- Drives the output gear of a micro servo, and so carries the highest tooth force in its gear train.
- Spins on a fixed 0.8 mm steel pin, between the gear below (top at z = 0, the datum) and a fixed nylon face at z = 3.88.
- Input: 9-tooth pinion, 4.2 mm away; module 0.2, 20°, tip 2.32 mm, teeth 0.34 mm thick, z = -0.2 to 1.3. Reduction about 3.7:1.
- Output: 25-tooth wheel on that same far axis; module 0.25, tip 6.7 mm, z = 1.34 to 3.79. Reduction about 3.1:1.
- Torque 7 N·mm at stall, which puts about 6.2 N on the output teeth; about 390 rpm at full speed.
- Side walls 3.52 mm from the pin's axis.
- Greased, 0 to 55 °C, in a nylon case that swells when damp.
- One per servo, 200,000 servos a year.

With 6.2 N on its teeth, the output pinion decides this part. Eight teeth of module 0.25 give the ratio, and I run them over the mating wheel's full 2.45 mm face: 6.2 / (2.45 × 0.25) = 10 MPa before the form factor. The pinion's tip is 2.68 mm, which leaves 0.37 mm between its roots and the bore.

The input wheel has 33 teeth and is 1.1 mm thick, for about 2.1 N. It is 6.83 mm over its tips, 0.1 mm from the walls, and its upper face lies about 0.2 mm below the output wheel.

Wheel and pinion are moulded together in PA6, which fills the thin wall and swells with the case. The gear is 3.80 mm high, so 0.08 mm of end play remains in all. The bore is 0.83 mm. The gate hides in a 0.2 mm well underneath, where its stub cannot touch anything.

The part in CadQuery (millimetres):

```python
"""Third gear."""

from math import acos, cos, degrees, hypot, pi, radians, sin, tan
import cadquery as cq

LEAD_IN = 0.08
MOTOR_SPACING, PIN_SPACING = 3.9, 4.2
PINION, WHEEL = 0, 1
# module, teeth, tip_d, pinion_tooth, centres; the pinion's tooth is so thick on its pitch circle
STAGES = [(0.15, (8, 44), (1.66, 6.76), 0.32, MOTOR_SPACING),
          (0.15, (11, 45), (2.1, 6.9), 0.29, PIN_SPACING),
          (0.2, (9, 33), (2.32, 6.83), 0.34, PIN_SPACING),
          (0.25, (8, 25), (2.68, 6.7), 0.46, PIN_SPACING)]
PRESSURE_ANGLE, BACKLASH = 20, 0.02
TIP_ROOM, ROOT_ROUND = 0.25, 0.45  # in modules
END_PLAY = 0.04
BORE_PLAY = 0.03
GEAR1_FACE = 0.6
GEAR2_FACE = 0.6
GEAR3_FACE = 1.1
GEAR1_Z = 0.12
WHEEL_GAP = 0.2
GEAR2_Z = GEAR1_Z + GEAR1_FACE + WHEEL_GAP
GEAR3_Z = GEAR2_Z + GEAR2_FACE + WHEEL_GAP + END_PLAY
WELL_R, WELL_D, WELL_DEPTH = 1.6, 1.0, 0.2  # sinks the gate's stub below a wheel's underside
SOCKET_Z = 5.6
PIN_D = 0.8
TO_OUTPUT = 90


def polar(r, angle):
    return r * cos(radians(angle)), r * sin(radians(angle))


def involute(angle):
    return tan(angle) - angle


def teeth_outline(z, stage, gear, facing):
    """Involute teeth with full round roots. Toward its mate, in the direction that it is facing, a pinion has a tooth and a wheel a gap."""
    module, counts, tip_d, pinion_tooth, centres = stage
    alpha, teeth = radians(PRESSURE_ANGLE), counts[gear]
    base_r = module * teeth / 2 * cos(alpha)
    tip_r = tip_d[gear] / 2
    root_r = centres - tip_d[1 - gear] / 2 - TIP_ROOM * module
    foot_r = max(base_r, root_r + ROOT_ROUND * module)
    step = 360 / teeth
    # half of a tooth on the base circle; the wheel's fills the pinion's gap but for the backlash
    half = pinion_tooth / module / counts[PINION] + involute(alpha)
    if gear == WHEEL:
        working = acos(module * sum(counts) / 2 * cos(alpha) / centres)
        half = (pi - BACKLASH / module - counts[PINION] * half + sum(counts) * involute(working)) / teeth

    arcs = 1 if gear == WHEEL else 2
    first, last = (base_r * tan(acos(base_r / r)) for r in (foot_r, tip_r))
    radii = [hypot(base_r, first + (last - first) * (k / 2 / arcs) ** 0.7) for k in range(2 * arcs + 1)]
    flank = [(r, degrees(half - involute(acos(base_r / r)))) for r in radii]
    start_at = facing + (step / 2 if gear == WHEEL else 0)
    outline = cq.Workplane("XY", origin=(0, 0, z)).moveTo(*polar(foot_r, start_at - flank[0][1]))
    for k in range(teeth):
        at = start_at + step * k
        rising = [polar(r, at - a) for r, a in flank]
        falling = [polar(r, at + a) for r, a in reversed(flank)]
        for i in range(1, 2 * arcs, 2):
            outline = outline.threePointArc(rising[i], rising[i + 1])
        outline = outline.lineTo(*falling[0])
        for i in range(1, 2 * arcs, 2):
            outline = outline.threePointArc(falling[i], falling[i + 1])
        outline = outline.threePointArc(polar(root_r, at + step / 2), polar(foot_r, at + step - flank[0][1]))
    return outline.close()


face = GEAR3_FACE
wheel = teeth_outline(0, STAGES[2], WHEEL, TO_OUTPUT).extrude(face)
height = SOCKET_Z - GEAR3_Z - END_PLAY
pinion = teeth_outline(face, STAGES[3], PINION, TO_OUTPUT).extrude(height - face)
bore = PIN_D + BORE_PLAY

lead_in = cq.Workplane(obj=cq.Solid.makeCone(bore / 2 + LEAD_IN / 2, bore / 2, LEAD_IN))
well = cq.Workplane(obj=cq.Solid.makeCone(WELL_D / 2, WELL_D / 2 - WELL_DEPTH, WELL_DEPTH)).translate((WELL_R, 0, 0))

result = (
    wheel.union(pinion)
    .cut(cq.Workplane("XY").circle(bore / 2).extrude(height))
    .cut(lead_in)
    .cut(well)
)
```
